- We need 480 a year of the top tie of a two-blade folding propeller.
- It rests on two 8 mm posts, 20 mm to either side of the shaft, each with an M3 thread in its middle.
- It keeps both blades on their posts and supports the posts' tops.
- Under it, round each post, a 14 mm wave washer pushes up with 25 N.
- Each blade weighs 14 g, with its centre of mass about 101 mm from the shaft. Top speed is 5,600 rpm.
- Two screws with 5.7 mm heads hold the hub below, 9 mm to either side of the shaft on the same line. They must come out with this piece in place.
- Outdoors, in rain.

At 5,600 rpm each blade pulls with 0.014 x 0.101 x 586² = about 490 N. If the posts' tops take half, this plate ties them together with 245 N. A flat laser-cut piece does that without any forming.

It is 55 x 15 mm with round ends, so it covers the 14 mm washers. A window of 24 x 6.5 mm lets the hub screws out, heads included. It leaves two strips of 4.25 mm. At 1.5 mm thickness they carry 245 / 12.75 = 19 N/mm2, which is little for 7075-T6.

The two 3.4 mm holes pass M3 screws into the posts, with 6.3 mm of metal between hole and window. The outline is symmetrical about both axes, so the plate cannot be fitted the wrong way round and does not upset the balance.

The model, in CadQuery:

```python
"""Hub plate."""

import cadquery as cq

CLEAR = {2: 2.2, 2.5: 2.7, 3: 3.4}
HUB_L = 55
BLADE_X = 20
ROOT_D = 15
HUB_PLATE_T = 1.5

plate = (
    cq.Workplane("XY")
    .slot2D(HUB_L, ROOT_D)
    .slot2D(24, 6.5)  # the key reaches the hub's screws
    .pushPoints([(BLADE_X, 0), (-BLADE_X, 0)])
    .circle(CLEAR[3] / 2)
    .extrude(HUB_PLATE_T)
)

result = plate
```
